A hobby servo drives a fin through one pair of spur gears, and you have the small one. The large gear has 30 teeth of module 1 with a 20° pressure angle; it is 5 mm wide and its teeth are cut 0.09 mm thin. The shafts are 25 mm apart, give or take 0.15 mm.

From the shoulder of the servo's output, a 25-tooth spline stands 3.4 mm high, 5.9 mm over its tips and 5.3 mm at its roots. An M3 screw with a 9 mm washer goes into its end. The large gear's teeth run from 0.3 to 5.3 mm above that shoulder.

The servo stalls at 0.85 N m, and a knocked fin can drive it backwards. The gears run in dry air with a little grease. Yearly need: 160.

Centres and mate leave one tooth count: 2 × 25 − 30 = 20, with a 20 mm pitch circle. Twenty teeth are enough to avoid undercut.

At stall the teeth push with 0.85 / 0.010 = 85 N. Over the 4.7 mm that mesh, bending at the tooth root is 85 / (4.7 × 0.32) = 57 MPa, which C360 brass carries, and it hobs and broaches cleanly.

Each tooth is 0.09 mm thin, like the mate's, so the pair has 0.18 mm of backlash. Centres 0.15 mm too close use up 0.11 mm of that, and the gears still don't bind.

The pinion is 5 mm wide and the spline only 3.4, so the washer presses on the pinion and clamps it to the output's shoulder. The broached bore has 0.02 mm of play all round on the spline. The order is blank turned, spline broached, then teeth hobbed.

The model, in build123d:

```python
"""Servo pinion."""

import math
from build123d import *

MODULE = 1
PINION_TEETH = 20
BACKLASH = 0.09
SPLINE_TEETH = 25
SPLINE_D = 5.9
SPLINE_ROOT = 5.3
SPLINE_PLAY = 0.02
PINION_W = 5
UP = (0, 0, 1)


def gear_outline(teeth, z):
    """Involute teeth of 20 degrees, the first on +x."""
    pitch_r, pressure = MODULE * teeth / 2, math.radians(20)
    base_r, root_r, tip_r = pitch_r * math.cos(pressure), pitch_r - 1.25 * MODULE, pitch_r + MODULE

    def flank(r, tooth, side):
        roll = math.acos(min(base_r / r, 1))
        half = (math.pi * MODULE / 2 - BACKLASH) / (2 * pitch_r) + math.tan(pressure) - pressure - math.tan(roll) + roll
        angle = 2 * math.pi * tooth / teeth + side * half
        return r * math.cos(angle), r * math.sin(angle)
    with BuildSketch(Plane.XY.offset(z)) as outline:
        with BuildLine():
            for k in range(teeth):
                for side in (-1, 1):
                    Line(flank(root_r, k, side), flank(base_r, k, side))
                    ThreePointArc(*[flank(r, k, side) for r in (base_r, pitch_r, tip_r)])
                ThreePointArc(*[flank(tip_r, k, side) for side in (-1, 0, 1)])
                Line(flank(root_r, k, 1), flank(root_r, k + 1, -1))
        make_face()
    return outline.sketch


def spline_points(play=0):
    """The servo's 25-tooth output spline."""
    radii = [(SPLINE_D / 2 + play, SPLINE_ROOT / 2 + play)[k % 2] for k in range(2 * SPLINE_TEETH)]
    return [(r * math.cos(math.pi * k / SPLINE_TEETH), r * math.sin(math.pi * k / SPLINE_TEETH)) for k, r in enumerate(radii)]


with BuildPart() as pinion:
    extrude(gear_outline(PINION_TEETH, 0), PINION_W, UP)
    with BuildSketch():
        Polygon(*spline_points(SPLINE_PLAY), align=None)
    extrude(amount=PINION_W, mode=Mode.SUBTRACT)

result = pinion.part
```
